Between a small cable cap and the cast cover of a motor's encoder, water jets must be kept out and five 0.7 mm wires kept off the casting's edges, at up to 100 °C. From the centre of the cap's seat, y toward the motor's flange, the cap is 16.5 × 15 with its −x, +y corner cut off by 6 mm; it has a recess 1.2 deep inside a 0.8 lip, M2 screws at (−5.7, −4.7) and (5.7, 2.6), and a lead outlet 6.8 wide square through the cut corner, where a grommet stands on this part. The wires, side by side over 5.7 mm, go down through a round-ended slot of 10.2 × 4 at (0.8, −2.3) in a wall about 4.4 thick, but about 6.4 at the slot's two ends, where it cuts through the pads for the screws' threads; 60,000 are needed a year.

One piece can do both jobs: a flat gasket with a bush that hangs into the slot. That makes it a moulding, since a die-cut sheet can't have the bush. NBR stands this heat.

The sheet is 1.5 thick in a 1.2 recess, so the cap squeezes it by 0.3, a fifth, before its lip meets the metal. Its outline stays 0.05 inside the lip. At the cut corner a tongue 7 wide runs out to 0.2 from the cap's edge, so that the grommet has rubber under it right across the outlet.

The bush is 4 long and lines nearly the whole wall between the pads. At the slot's ends the last 2.4 of metal stays bare, but the wires run straight down from an opening that lies 0.85 inside the slot all round, and so keep off it. The bush is 0.02 smaller than the slot all round and slips in by hand. Its own wall is 0.83, which leaves 8.5 × 2.3 for the wires. The screw holes are 2.3.

CAD program (build123d, mm):

```python
"""Encoder cap gasket."""

import math
from build123d import *

M2_CLEAR = 2.3
SOCKET_AT = (0.8, 18)
CAP_CORNER = 1.5
GASKET_T = 1.5
GASKET_LIP = 0.8
ARCH_W = 6.8
BUSH_WALL = 0.85
ENCODER_CAP = (16.5, 15)
CAP_BEVEL = 6
ENCODER_CAP_SCREWS = [(-5.7, -4.7), (5.7, 2.6)]
ENCODER_EXIT = Pos((CAP_BEVEL - ENCODER_CAP[0]) / 2, (ENCODER_CAP[1] - CAP_BEVEL) / 2) * Rot(0, 0, 45)
PLUG_SLOT = (10.2, 4)
PLUG_SLOT_AT = (SOCKET_AT[0], -2.3)
PLUG_SLOT_BUSH = 4


def cap_outline(size, bevel, inset=0):
    """A cap's plan, drawn in by inset; bevel cuts its front left corner."""
    x, y = size[0] / 2 - inset, size[1] / 2 - inset
    cut = bevel - inset * (2 - math.sqrt(2))
    with BuildSketch() as plan:
        Polygon((-x, -y), (x, -y), (x, y), *([(cut - x, y), (-x, y - cut)] if bevel else [(-x, y)]), align=None)
        fillet(plan.vertices(), max(CAP_CORNER - inset, 0.5))
    return plan.sketch


size = ENCODER_CAP
bevel = CAP_BEVEL
holes = ENCODER_CAP_SCREWS
outlet = ENCODER_EXIT
slot_at = PLUG_SLOT_AT
slot = PLUG_SLOT
bush = PLUG_SLOT_BUSH

with BuildPart() as gasket:
    with BuildSketch():
        add(cap_outline(size, bevel, GASKET_LIP + 0.05))
        with Locations(outlet * Pos(0, -0.2)):
            Rectangle(ARCH_W + 0.2, 2, align=(Align.CENTER, Align.MAX))
        with Locations(*holes):
            Circle(M2_CLEAR / 2, mode=Mode.SUBTRACT)
    extrude(amount=GASKET_T)
    for inset, top, mode in ((0.02, 0, Mode.ADD), (BUSH_WALL, GASKET_T, Mode.SUBTRACT)):
        with BuildSketch(Plane.XY.offset(top)):
            with Locations(slot_at):
                SlotOverall(slot[0] - 2 * inset, slot[1] - 2 * inset)
        extrude(amount=-bush - top, mode=mode)

result = gasket.part
```
